A prosthetic leg's battery is held at its top by a small sliding plastic latch that hooks behind the edge of the aluminium shin. The plastic needs a hard face where it bears. Heights are from the pack's top edge.

- Latch head: flat front face, 20 mm wide from −2.5 to 0, and 11 mm wide above that, up to 2.6.
- Shin's edge: covers everything above 0.4, and lies 0.6 mm in front of the latch head.
- The latch drops 3 mm to release, and the piece must then be clear of the edge.
- Load: a battery of about 0.5 kg at every step, and the push of a foam cushion behind it.
- It is in sight and within reach of fingers, rain and sweat.
- 200 a year.

The plate takes the rubbing that would wear a plastic hook, and it may get wet, so I use stainless 304. At 0.5 mm thick it fills the 0.6 mm space and leaves 0.1 mm for the latch to slide.

The outline is a T. A bar of 20 × 2.5 mm gives the area for bonding it to the head. An 11 mm wide tongue rises 2.4 mm above the bar, so 2 mm of it stands behind the shin's edge. After 3 mm of travel it is 1 mm clear. The tongue stops 0.2 mm short of the plastic tip.

It is laser cut flat, with 0.4 mm corners, and tumbled, since fingers touch it.

CAD program (build123d, mm):

```python
"""Catch plate. The bright bar across the latch's head; its tongue bears on the shin's edge.

Height runs along y, with the pack's top edge at y = -33; z runs forward from the face of the latch head.
"""

from build123d import *

BATTERY_TOP = -33
LATCH_W = 11
CATCH_W = 20
CATCH_T = 0.5
CATCH_TIP = -30.4
LEDGE_Z = (-38.5, -35.5)
ADD = Mode.ADD
Z = Vector(0, 0, 1)


def outline(points, grow=0):
    """A polygon of (u, v) or (u, v, corner radius), grown all round."""
    with BuildSketch(mode=Mode.PRIVATE) as sketch:
        corners = [p[:2] for p in points]
        turning = sum(a[0] * b[1] - a[1] * b[0] for a, b in zip(corners, corners[1:] + corners[:1]))
        Polygon(*(corners if turning > 0 else corners[::-1]), align=None)
        for u, v, radius in (p for p in points if len(p) == 3):
            fillet(sketch.vertices().sort_by_distance((u, v, 0))[0], radius)
        if grow:
            offset(amount=grow, kind=Kind.INTERSECTION)
    return sketch.sketch


def box(u0, v0, u1, v1, radius=0):
    """A rectangle between two corners."""
    return outline([(u, v, radius) if radius else (u, v) for u, v in ((u0, v0), (u1, v0), (u1, v1), (u0, v1))])


def along_z(sketch, z0, z1, mode=ADD):
    """Extrudes a sketch drawn in (x, y)."""
    return extrude(Plane.XY.offset(z0) * sketch, z1 - z0, dir=Z, mode=mode)


with BuildPart() as plate:
    along_z(box(-CATCH_W / 2, LEDGE_Z[1], CATCH_W / 2, BATTERY_TOP, 0.4) + box(-LATCH_W / 2, LEDGE_Z[1], LATCH_W / 2, CATCH_TIP - 0.2, 0.4), 0, CATCH_T)

result = plate.part
```
